The cradle carries a 42 N rotor motor and swings it through 90° round a fixed fork that is 40 wide and reaches, where the cradle passes it, about 13.5 below the tilt axis in hover and 13.9 aft of it, where the floor stands at the end of the swing. With the tilt axis as y and the motor's axis as z through the fork's centre, a trunnion enters from each side with a Ø9 pilot 3.1 long, a Ø18 flange bearing at y ±24 and M2 screws at x ±6.5; bearing flanges stand out to y ±20.8, and a servo corner inside the fork sweeps a 10.5 radius. The motor hangs below on four M3 screws on a 25 circle, 25° off x, its leads enter a Ø8 window at x −4.9, y −13.5, and two fairing halves screw on at y ±24, x ±12, z −9; 300 a year, outdoors.

A U round the fork is the direct path from motor to trunnions. The cheeks run from y 21 to 24: that clears the bearing flanges by 0.2 mm and gives the pilots 2.6 mm of seat behind a 0.4 mm lead-in.

The floor lies from z −14 to −17. It clears the fork by 0.5 mm in hover but by only 0.1 mm at the end of the swing, so its inner face may err only away from the axis. It lies 3.5 mm outside the servo's corner. The motor screws are countersunk, because raised heads would take up half of that gap, where the leads also lie. At full thrust the floor bends as a 45 mm beam: 470 N mm on 24 mm of net width at the centre relief gives 13 MPa.

A Ø6.5 hole over the motor's window holds a grommet for the leads. The cheeks are round about the axis and slope at 45° to upright sides.

Both trunnion seats must share one line, so they are milled with the outline in one set-up from 6061-T6. The far cheek and the gap follow.

The model, in CadQuery:

```python
"""Cradle."""

import math
import cadquery as cq

LEAD_IN = 0.4
MOTOR_RELIEF = 10
MOTOR_HOLES = [(25 / 2 * math.cos(a), 25 / 2 * math.sin(a)) for a in (math.radians(45 + 90 * k) for k in range(4))]  # four M3 on the 25 circle of 41-size motors
MOTOR_WINDOW = (14.4, 8)
REAR_POD_SCREWS = ((-12, -9), (12, -9))
TRUNNION_FLANGE = 18
TRUNNION_SCREWS = ((-6.5, 0), (6.5, 0))
TRUNNION_PILOT = (9, 3.1)  # lies in the cheek, and its end stops on the bearing's inner ring with 0.1 of float
CHEEK_IN, CHEEK_T, CRADLE_HALF, CRADLE_FLOOR = 21, 3, 17, (-17, -14)
REAR_CLOCK = -20  # brings a window of the rear motor under the gap beside the servo
LEAD_HOLE = 6.5
HEADS = {"ISO10642": {3: (6.72, 1.86, 2)}}
CLEAR = {3: 3.4}


def cradle_side():
    """A cheek: round about the pivot, with slopes of 45 degrees down to its upright sides."""
    low, r = CRADLE_FLOOR[0], TRUNNION_FLANGE / 2 + 0.5
    shoulder = r * math.sqrt(0.5)
    eaves = 2 * shoulder - CRADLE_HALF
    return (
        cq.Workplane("XZ")
        .moveTo(-shoulder, shoulder)
        .lineTo(-CRADLE_HALF, eaves)
        .lineTo(-CRADLE_HALF, low)
        .lineTo(CRADLE_HALF, low)
        .lineTo(CRADLE_HALF, eaves)
        .lineTo(shoulder, shoulder)
        .threePointArc((0, r), (-shoulder, shoulder))
        .close()
    )


def make_cradle():
    """Carries a rear motor and turns with the trunnions."""
    high, out = CRADLE_FLOOR[1], CHEEK_IN + CHEEK_T
    gap = cq.Workplane("XY", origin=(0, 0, high)).box(40, 2 * CHEEK_IN, 20 - high, centered=(True, True, False))
    cheek = cq.Workplane("XZ", origin=(0, -out, 0))
    floor = cq.Workplane("XY", origin=(0, 0, high)).transformed(rotate=(0, 0, REAR_CLOCK))
    return (
        cradle_side()
        .extrude(out, both=True)
        .cut(gap)
        .copyWorkplane(cheek)
        .pushPoints([(0, 0)])
        .hole(TRUNNION_PILOT[0])
        .faces("<Y or >Y")
        .edges(cq.selectors.RadiusNthSelector(0))
        .chamfer(LEAD_IN)
        .copyWorkplane(cheek)
        .pushPoints(TRUNNION_SCREWS)
        .hole(2)
        .pushPoints(REAR_POD_SCREWS)
        .hole(2.5)
        .copyWorkplane(floor)
        .pushPoints(MOTOR_HOLES)
        .cskHole(CLEAR[3], HEADS["ISO10642"][3][0], 90)
        .pushPoints([(0, -MOTOR_WINDOW[0])])
        .hole(LEAD_HOLE)
        .pushPoints([(0, 0)])
        .hole(MOTOR_RELIEF)
    )


result = make_cradle()
```
